- Spreads the load of a bolted-on foot over the thin top of a sheet-metal hood.
- The hood's top is 2 mm sheet, 146 x 230 to the sharp edges of its bends. Datum: the middle of its bolt pattern, 70 from the rear edge and 76 from the front edge.
- The two front corners of that outline are clipped by 16 at 45 degrees.
- M8 nuts sit in the sheet at (±50, ±50), round a 72 opening.
- The feet are 140 long and up to 166 wide.
- Worst load: 200 N along the 146 side, 362 above the plate.
- Open to rain, and in full view.
- Two on each robot, 400 a year.

The moment is 200 × 0.362 = 72 Nm, so a foot that tips over the plate's rear edge, 120 from the front pair of M8 bolts, pulls on that pair with 72 / 0.12 = 600 N, 300 N each. Two millimetres of sheet would dish under the edge of the foot that presses down. A 6 mm plate is 27 times as stiff in bending as the sheet below, by the cube of the thickness.

I let it cover the whole flat, clipped corners included, so that the foot's push reaches the hood's bends rather than the middle of its top. It does not spread the pull: the nuts sit under the sheet and draw it up at four points, 20 from the rear bend and 26 from the front one. The 300 N at each front nut, spread over its 12.7 mm, on sheet simply supported at both bends, gives about 135 MPa, against a yield of at least 160 MPa for the hood's 5052-H32. The sheet holds, but narrowly, and the sum leaves out the 72 opening as well as the stiffness of the bends. So one hood must be tried with the full 200 N, both ways, before the series. The mass is about 0.47 kg.

It is a flat profile, so laser cutting from 6061 plate finishes the shape. It needs no bend, which leaves me free to take the harder alloy. Four 9 mm holes clear the bolts, and a 72 hole matches the opening below. Corners have a 3 mm radius. Tumbling breaks the edges, and clear anodising keeps the bare metal bright outdoors.

The part in FreeCAD (millimetres):

```python
"""Deck plate."""

import math
import FreeCAD as App
import Part
from FreeCAD import Vector


def corners(x, y):
    return [(x, y), (-x, y), (-x, -y), (x, -y)]


CLEAR = {3: 3.4, 4: 4.5, 5: 5.5, 6: 6.6, 8: 9}
DECK_CENTRE = 185
HOOD_H = 80
HOOD_BACK = 115
FACETS = {0: 341, 45: 334.5, -45: 334.5, 90: 195, -90: 195}  # way that each faces: distance of its lower edge
DECK_T, DECK_BOLTS, DECK_HOLE = 6, corners(50, 50), 72


def hood_plan(inset):
    """The corners of a hood at that distance inside its lower edge, counter-clockwise from the -y side."""
    x, y, clip = FACETS[0] - inset, FACETS[90] - inset, (FACETS[45] - inset) * math.sqrt(2)
    return [(clip - y, -y), (x, x - clip), (x, clip - x), (clip - y, y)]


def make_deck_plate():
    """Underside on z = 0, front edge toward +x. x counts from the middle of the robot's shell: the middle of the bolt pattern is at x = DECK_CENTRE."""
    plan = hood_plan(HOOD_H)
    outline = [(HOOD_BACK, plan[0][1]), *plan, (HOOD_BACK, plan[-1][1])]
    points = [Vector(x, y, 0) for x, y in outline]
    deck = Part.Face(Part.makePolygon(points + points[:1])).extrude(Vector(0, 0, DECK_T))
    upright = [e for e in deck.Edges if abs(e.CenterOfMass.z - DECK_T / 2) < 0.001]
    deck = deck.makeFillet(3, upright)

    holes = [Part.makeCylinder(DECK_HOLE / 2, DECK_T, Vector(DECK_CENTRE, 0, 0))]
    for x, y in DECK_BOLTS:
        holes.append(Part.makeCylinder(CLEAR[8] / 2, DECK_T, Vector(DECK_CENTRE + x, y, 0)))
    return deck.cut(holes)


result = make_deck_plate()
Part.show(result)
```
